- Last shaft of a drive gearbox: takes torque from a gear and passes it to the chain sprocket beside it.
- Bearings, sprocket and gear have a 12.7 mm (1/2 inch) hexagon bore. The gear's is 12.78 mm across flats, and its corners are rounded to a radius of 0.5 mm. Positions from the outer face of the first bearing's inner ring:
  - bearing 0 to 7.9
  - sprocket 7.9 to 21.9, pitch radius 33.5
  - gear 21.9 to 31.9, pitch radius 37.5
  - spacer sleeve 31.9 to 47.7
  - bearing 47.7 to 55.6
- The stack must be clamped tight along the shaft from both ends. One end also carries the magnet of a speed sensor.
- Peak torque 55 N m, with both motors stalled.
- Indoors, dry, with shocks from ramming. Light weight wanted.
- Two a year.

With hexagon bores in bearings, sprocket and gear, drawn hexagon bar is the natural stock: it needs no keyways, only sawing, facing, turning of the corners and tapping.

At 55 N m the solid 12.7 mm hexagon sees about 142 MPa in torsion. Chain pull (1,650 N) and tooth force (1,560 N), added at their worst, bend it to about 131 MPa. Together that is some 280 MPa. 6061 would be past its yield of 240; 7075-T6 has around 500, at a third of the weight of steel.

The shaft is 55.0 mm long in a 55.6 mm stack. Being 0.3 mm short at each end, it lets the end washers press on the bearing rings and clamp the stack, not the shaft.

Each end has an M6 thread 14 mm deep. The drill stops about 17 mm in, so the section between sprocket and gear, which carries the full torque, stays solid. Turned 1 mm chamfers on the corners help the parts slide on. The corners themselves are turned down to 14.5 mm across over the whole length: a plain hexagon measures 14.66 there, 0.06 too much for the gear's rounded bore of 14.60.

CAD program (FreeCAD, mm):

```python
"""Output shaft, along z. Its end at z = 0 lies 0.3 mm inside the brief's datum."""

import math
import FreeCAD as App
import Part
from FreeCAD import Vector

PITCH = {3: 0.5, 4: 0.7, 5: 0.8, 6: 1.0}
# FR8ZZ with 1/2 inch hexagon bore
BEARING_HEX = 12.7
BEARING_WIDTH = 7.9
BEARING_FLANGE = 1.6
SHAFT_SHORT = 0.3
SPACER_THREAD = 14
GEARBOX = 43


def hexagon(across):
    r = across / 2 / math.cos(math.radians(30))
    points = [Vector(r * math.cos(math.radians(a)), r * math.sin(math.radians(a)), 0) for a in range(0, 360, 60)]
    return Part.Face(Part.makePolygon(points + points[:1]))


def turned(profile):
    """Revolves (radius, z) corners about z."""
    points = [Vector(0, r, z) for r, z in profile]
    section = Part.Face(Part.makePolygon(points + points[:1]))
    return section.revolve(Vector(0, 0, 0), Vector(0, 0, 1), 360)


def drilled(shape, at, along, d, depth):
    """A hole into the face at `at`."""
    return shape.cut(Part.makeCylinder(d / 2, depth, at, along))


def tapped(shape, at, along, d, depth):
    """A blind thread with its tap drill three pitches deeper."""
    shape = drilled(shape, at, along, d, depth)
    return drilled(shape, at, along, d - PITCH[d], depth + 3 * PITCH[d])


stack = GEARBOX + 2 * (BEARING_WIDTH - BEARING_FLANGE)

length = stack - 2 * SHAFT_SHORT
corner = 14.5 / 2  # turned down to pass the gear's rounded bore, 14.60 across corners
shaft = hexagon(BEARING_HEX).extrude(Vector(0, 0, length))
shaft = shaft.common(turned([(0, 0), (corner - 1, 0), (corner, 1), (corner, length - 1), (corner - 1, length), (0, length)]))
for z, way in ((0, 1), (length, -1)):
    shaft = tapped(shaft, Vector(0, 0, z), Vector(0, 0, way), 6, SPACER_THREAD)

result = shaft
Part.show(result)
```
